- Fills the 12 mm margin at each end of a coil's two low-voltage windings, so the end turns cannot slip and current has a longer way to creep.
- Datum: the coil's axis.
- Inside: a tube 90 x 128 mm, corner radius 4.
- Outside: a barrier with a 130 x 188 mm bore, corner radius 24.
- Air duct between the windings, at front and back: from 74 to 84 mm off the axis. It must stay open.
- Leads: on one face only, two of them, 20 mm wide, centred 20 mm each side of the middle. They are welded across the edges of a winding 8 mm thick that lies on either side of the duct, and need 5 mm of bead room at each edge.
- Up to 220 °C; varnished in place.
- 8,000 a year, two to a coil.

The collar is aramid paper, class 220, wound in as a strip 12 mm high at the winding's end. Winding it with the coil lets it follow the taut turns, which a loose moulded ring would not, and the varnish locks it.

In plan it repeats the windings beneath: 10 mm of build, a 10 mm duct at front and back, and 10 mm more. The duct runs to 52 mm each side of the middle, so air passes straight through.

The lead welds decide the rest. On one face two windows are cut right through, each 20 + 2 x 5 = 30 mm wide. They are 26 mm deep: the duct plus 8 mm on both sides of it, which clears a bead over the winding's full thickness. That leaves 2 mm of paper against the tube and 2 mm against the barrier. Both windows are alike about the middle, so the same piece, turned round, serves the coil's other end, where the leads leave at the back.

The part in CadQuery (millimetres):

```python
"""Secondary collar. It leaves room for a bead across the edges of both strips in hand."""

import cadquery as cq

ROUNDING = 3  # corners of the lead windows
WIRE = (9, 4)
MARGIN = 12
BORE = (43, 62, 2)  # half width, half depth and corner radius of the tube's bore
TUBE_WALL = 2
LAYERS = 10
DUCT = 10
DUCT_END, DUCT_END_R = 3, 1  # an end duct closes this far short of the side
LEG_PITCH = 206
TERMINAL_PITCH = 82
TERMINAL_X = [(k - 1.5) * TERMINAL_PITCH for k in range(4)]  # the transformer's terminals, from midway between its two coils
SECONDARY_LEAD_W = 20
BEAD_ROOM = 5  # round the weld of a lead to its winding
LEAD_X = TERMINAL_X[3] - LEG_PITCH / 2  # from the coil's axis


def grown(outline, build, end_duct=0):
    """A coil outline after a further build all round and a duct at front and back."""
    half_w, half_d, radius = outline
    return half_w + build, half_d + build + end_duct, radius + build


SECONDARY_IN = grown(BORE, TUBE_WALL)
SECONDARY_DUCT_Y = SECONDARY_IN[1] + LAYERS + DUCT / 2


def block(outline, height):
    """A coil outline filled to a height."""
    half_w, half_d, radius = outline
    return cq.Workplane("XY").rect(2 * half_w, 2 * half_d).extrude(height).edges("|Z").fillet(radius)


def winding(inner, height):
    """Layers that lie close at the sides and are lifted over an air duct at front and back."""
    middle = grown(inner, LAYERS)
    coil = block(grown(inner, 2 * LAYERS, DUCT), height).cut(block(inner, height))
    ducts = (
        block(grown(middle, 0, DUCT), height)
        .intersect(
            cq.Workplane("XY")
            .rect(2 * (middle[0] - DUCT_END), 2 * (middle[1] + DUCT))
            .extrude(height)
        )
        .cut(block(middle, height))
        .edges("|Z")
        .edges("<X or >X")
        .fillet(DUCT_END_R)
    )
    return coil.cut(ducts)


inner = SECONDARY_IN
lead_width = SECONDARY_LEAD_W
duct_y = SECONDARY_DUCT_Y
cut_back = 2 * WIRE[1]

lead_room = (
    cq.Workplane("XY")
    .pushPoints([(-LEAD_X, -duct_y), (LEAD_X, -duct_y)])
    .rect(lead_width + 2 * BEAD_ROOM, DUCT + 2 * cut_back)
    .extrude(MARGIN)
    .edges("|Z")
    .fillet(ROUNDING)
)

result = winding(inner, MARGIN).cut(lead_room)
```
